- Joins a bought suction cup to a bought universal joint.
- Datum: the cup's flat top, on its axis; heights toward the joint.
- Cup: top 48 mm across, with four M3 inserts, 4.6 mm deep, on a 33 mm circle.
- Joint: hub 16 mm across, its end at a height of 6 mm and the joint's centre at 30 mm. Both walls of the hub are tapped M4, on an axis 12 mm high.
- The space round the joint's centre, from a height of 20 mm up, stays free for a 45° swing.
- Loads at the joint's centre: 27 N of pull and 47 N sideways.
- The cup must come off for replacement with hex keys.
- 80 are needed annually.

The sideways load tips the cup's top with 47 × 0.03 = 1.4 N·m. Over the 33 mm screw circle that is about 43 N, little for M3 screws. Room for screw heads and keys therefore sets the shape.

The adapter is turned from 6061 bar: a 24 mm hub on a flange 43 mm across and 5 mm thick, 18 mm high in all. The joint sits in a blind bore, 16.05 mm across and 12 mm deep, whose floor puts its end at 6 mm.

Counterbores 3 mm deep sink the M3 heads. With 2 mm of flange beneath them, M3 × 6 screws reach 4 mm into the inserts. They lie 1.5 mm outside the hub, so a key goes straight in.

One M4 × 20 screw crosses the hub through a 4.5 mm hole and threads into both walls of the joint. A 2.5 mm deep recess seats its head.

The model, in CadQuery:

```python
"""Cup adapter. The origin is on the axis at the hub's open end; z runs toward the cup, whose top lies at z = 18."""

import cadquery as cq

CLEAR = {2.5: 2.9, 3: 3.4, 4: 4.5, 5: 5.5, 6: 6.6}  # clearance holes, ISO 273 medium
EDGE = 0.5  # lead-in chamfers and broken edges
GLUE = 0.05  # play on the diameter of the joint's seat; the cross screw holds the joint, without glue
SWIVEL_D = 16
SWIVEL_L = 24
SWIVEL_PIN_AT = 6
ADAPTER_AT, ADAPTER_HUB_D, ADAPTER_HUB, ADAPTER_D, ADAPTER_T, ADAPTER_PCD = 12, 24, 13, 43, 5, 33
ADAPTER_SINK_D, ADAPTER_SINK = 6, 3
ADAPTER_SET_SINK_D = 7.5
ADAPTER_SET_SINK = 2.5

BELOW = (0, 0, -1)
YOKE_HOLE_AT = SWIVEL_L - SWIVEL_PIN_AT
ADAPTER_UNDERSIDE = cq.Plane(origin=(0, 0, ADAPTER_HUB), xDir=(1, 0, 0), normal=BELOW)
ADAPTER_CROSS = cq.Plane(origin=(-ADAPTER_HUB_D / 2, 0, YOKE_HOLE_AT - ADAPTER_AT), xDir=(0, 1, 0), normal=(-1, 0, 0))

flange = (
    cq.Workplane("XY", origin=(0, 0, ADAPTER_HUB))
    .circle(ADAPTER_D / 2)
    .extrude(ADAPTER_T)
    .edges("%CIRCLE")
    .chamfer(EDGE)
)

adapter = (
    cq.Workplane("XY")
    .circle(ADAPTER_HUB_D / 2)
    .extrude(ADAPTER_HUB)
    .faces("<Z")
    .workplane()
    .hole(SWIVEL_D + GLUE, SWIVEL_L - ADAPTER_AT)
    .faces("<Z")
    .edges()
    .chamfer(EDGE)
    .union(flange)
    .copyWorkplane(cq.Workplane(ADAPTER_UNDERSIDE))
    .polarArray(ADAPTER_PCD / 2, 0, 360, 4)
    .cboreHole(CLEAR[3], ADAPTER_SINK_D, ADAPTER_SINK, ADAPTER_T)
    .copyWorkplane(cq.Workplane(ADAPTER_CROSS))
    .pushPoints([(0, 0)])
    .cboreHole(CLEAR[4], ADAPTER_SET_SINK_D, ADAPTER_SET_SINK, ADAPTER_HUB_D)
)

result = adapter
```
